In a drone's fuselage, a cross plate joins the two wing spars. This part hands the wing's lift from one end of that plate to the fuselage's side panel.

- Datum: the upright corner where the plate's rear face meets the panel's inner face, at 90°.
- The plate is aluminium, 8 mm thick and 50 mm high at its end. The panel is aluminium, 1.2 mm thick.
- Load: 1.4 kN upright, at 3.8 g.
- An M8 bolt ends in the plate's rear face 20 mm inboard of the corner, at mid-height, and stays free. A cable hole in the panel begins 24 mm aft of the corner.
- The plate must come out again; the panel joint is permanent.
- 48 a year, two to each aircraft.

Two flat faces at a right angle call for stock angle. A 50 mm slice of 15 × 15 × 1.5 mm 6061-T6 uses the plate's full height and needs only sawing and drilling. The M8 bolt's edge is 16 mm from the corner, so a 15 mm leg just passes it, and the other leg stops short of the cable hole.

The panel leg has three 4 mm rivets, since 1.2 mm sheet is too thin to tap. Each carries about 470 N upright. The plate leg has two M4 screws into threads in the 8 mm plate, so the plate can be removed.

Both rows stand 8.5 mm from the heel, and that offset adds a turning load. The worst screw then sees about 920 N. On 4 × 1.5 mm of cleat that is a bearing pressure near 150 MPa, which 6061-T6 takes easily. The two rows are staggered in height, so that rivet tails and screw heads do not meet in the corner.

CAD program (CadQuery, mm):

```python
"""Spar cleat."""

import cadquery as cq

RIVET_HOLE = 4.1
ANGLE_WALL = 1.5  # of the stock angles
CLEAT, CLEAT_Z, CLEAT_HOLE, CLEAT_SCREWS, CLEAT_RIVETS = 15, (486, 536), 8.5, (501, 521), (493, 511, 529)  # joins the rear spar plate to a side panel


def angle_bar(width, height, wall, z0, z1):
    """Stock angle along z, its heel on the axis and its legs along x and y."""
    return (
        cq.Workplane("XY", origin=(0, 0, z0))
        .polyline([(0, 0), (width, 0), (width, wall), (wall, wall), (wall, height), (0, height)])
        .close()
        .extrude(z1 - z0)
    )


def make_cleat():
    """X runs aft along the side panel, Y inward along the spar plate, both from the corner. Z is the height in the aircraft; the lower end of plate and cleat is at 486."""
    rivets = (
        cq.Workplane("XZ")
        .pushPoints([(CLEAT_HOLE, z) for z in CLEAT_RIVETS])
        .circle(RIVET_HOLE / 2)
        .extrude(-ANGLE_WALL)
    )
    screws = (
        cq.Workplane("YZ")
        .pushPoints([(CLEAT_HOLE, z) for z in CLEAT_SCREWS])
        .circle(RIVET_HOLE / 2)
        .extrude(ANGLE_WALL)
    )
    return angle_bar(CLEAT, CLEAT, ANGLE_WALL, *CLEAT_Z).cut(rivets).cut(screws)


result = make_cleat()
```
